A camera or sensor of 0.5 kg rides on this piece, the turning top of a small servo turntable. Datum: the axis, at the underside.
- Hobby servo horn below: nylon, 24 mm across and 2.2 mm thick, with four 1.3 mm holes on a 16 mm circle, on the diagonals. Tapping screws 1.7 x 5 mm, heads 3 x 0.6 mm, go in from above. Other servos' horns take M2 screws on the same circle.
- The horn's centre screw, head 5 mm, is driven with this piece already in place.
- Payload brackets: M2 screws at 8 mm pitch, on a flat top at least 110 mm across.
- A fixed lid lies 2 mm below. Its window, with its edge nowhere nearer the axis than 16 mm, lets the horn and its screws through.
- Torque up to 0.4 N m.
- Our laser cuts no hole smaller than 0.7 times the sheet's thickness. 150 a year.

A flat top with many small holes suits plain sheet: 3 mm acrylic, 122 mm across. The laser cuts the rim, all the holes for M2 and an 8 mm centre hole, which passes the centre screw's head. Its limit here is 2.1 mm, so only the four 1.8 mm holes on the diagonals are drilled.

The payload pattern is a cross on an 8 mm grid: 56 holes, then 24 further out, to 48 mm along each arm. All are 2.4 mm, a medium fit on M2. Holes of 1.5 mm are too small to pass M2, and 2 mm holes leave the screw no clearance, so a bracket on several screws binds. The laser can cut 2.4 mm even in the thickest sheet we get, 3.3 mm, where its limit is 0.7 × 3.3 = 2.31 mm; a close fit, 2.2 mm, is below that.

Eight holes ring the centre on the 16 mm circle. Four of 2.4 mm are for the M2 horns. The four on the diagonals are 1.8 mm, close on the 1.7 mm screws, which centre the platter. They are counterbored 3.1 x 1.2 mm, so the heads lie below the top. With 1.8 mm left under each head, a 5 mm screw passes right through the horn. At full torque each screw carries 0.4 / (4 × 0.008) = 12.5 N.

The model, in build123d:

```python
"""Platter."""

from build123d import *

T = 3
DISC_D = 122
CENTRE_D = 8
GRID = 8  # the bracket pitch of serial-bus servos
GRID_D, GRID_ROWS, GRID_COLUMNS = 2.4, (2, 3, 4), range(-2, 3)  # medium fit on M2
OUTER_ROWS, OUTER_COLUMNS = (5, 6), range(-1, 2)
HORN_CIRCLE = 16  # the horn circle of serial-bus servos, for M2
SINK_D, SINK_DEPTH = 3.1, 1.2  # the larger holes on the diagonals hide the heads of the horn screws
SINK_HOLE_D = 1.8  # close on the screws, which centre the platter


def cross_of_holes(rows, columns):
    """Grid points in the four arms of the platter's cross."""
    arm = [(row * GRID, column * GRID) for row in rows for column in columns]
    return sorted({point for x, y in arm for point in ((x, y), (-x, y), (y, x), (y, -x))})


with BuildPart() as platter:
    with BuildSketch():
        Circle(DISC_D / 2)
        Circle(CENTRE_D / 2, mode=Mode.SUBTRACT)
        with Locations(cross_of_holes(GRID_ROWS, GRID_COLUMNS)):
            Circle(GRID_D / 2, mode=Mode.SUBTRACT)
        with Locations(cross_of_holes(OUTER_ROWS, OUTER_COLUMNS)):
            Circle(GRID_D / 2, mode=Mode.SUBTRACT)
        with PolarLocations(HORN_CIRCLE / 2, 4):
            Circle(GRID_D / 2, mode=Mode.SUBTRACT)
    extrude(amount=T)
    with Locations((0, 0, T)), PolarLocations(HORN_CIRCLE / 2, 4, start_angle=45):
        CounterBoreHole(SINK_HOLE_D / 2, SINK_D / 2, SINK_DEPTH)

result = platter.part
```
